- Braces two upright ears at one end of a turning cradle. Pins through the ears hang the cradle from the machine.
- Datum: the turning axis, midway between the ears. Their facing sides are 221 mm apart. They stand on a cross member whose top is 150 mm below the axis, and reach 80 mm above it. They are 40 mm thick and of S355, except that at the end with the cable the ear on the earth bolt's side is of 450 HB wear steel.
- With the cradle on edge, 80 kN pushes one ear sideways at the height of the axis.
- It also carries electrical fittings: two M12 bolts for welding return straps, 55 mm to each side and 100 below the axis; an M8 earth bolt, 80 to one side and 55 below; and an M32 cable gland on the centre line, 40 below. One end of the cradle has no cable.
- Twelve a year.

An ear is stiff in its own plane and weak across it, and the 80 kN comes across. A plate set square to the ears, filling the whole space between them, takes that push along its width. At the cross member the moment is 80 x 0.15 = 12 kN m. A plate 221 mm wide and 20 thick carries it alone at 74 MPa, before the ears help.

It is 230 mm high, from the member to the top of the ears, so it can be welded along both ears and its foot. S355 welds readily to the ears of S355. The ear of wear steel can crack beside a weld laid cold, so that joint is preheated to about 150 °C and welded with low-hydrogen filler.

Twenty millimetres also gives the M12, M8 and gland threads enough depth. The plate is plasma-cut and tapped before it is welded in. Both ends get the same piece, and the gland's hole stays unused where there is no cable.

The part in CadQuery (millimetres):

```python
"""Ear tie, drawn lying flat: x runs from ear to ear, y is the height above the turning axis, z the thickness."""

import cadquery as cq

DECK_DROP = 150
LUG_T = 50
LUG_Y = 180
EAR_T = 40
EAR_R = 80
WASHER_T = 4
WASHER_PLAY = 0.5
EAR_GAP = 3
EARS_Y = (LUG_Y - LUG_T / 2 - WASHER_T - WASHER_PLAY - EAR_T, LUG_Y + LUG_T / 2 + EAR_GAP)  # inner faces of the inner and the outer ear
TIE_T = 20
TIE_GLAND_D, TIE_GLAND_Z = 32, -40
STRAPS_Y, STRAP_ENDS_Z = (-55, 55), (-100, 240)  # welding return straps from the ear tie to the faceplate, past the pins
CRADLE_EARTH_AT = (80, -55)  # inside the head's ear tie

tie = (
    cq.Workplane("XY", origin=(0, -DECK_DROP, 0))
    .box(2 * EARS_Y[0], DECK_DROP + EAR_R, TIE_T, centered=(True, False, False))
    .faces(">Z")
    .workplane(origin=(0, 0, TIE_T))
    .pushPoints([(0, TIE_GLAND_Z)])
    .hole(TIE_GLAND_D)
    .pushPoints([CRADLE_EARTH_AT])
    .hole(8)
    .pushPoints([(y, STRAP_ENDS_Z[0]) for y in STRAPS_Y])
    .hole(12)
)

result = tie
```
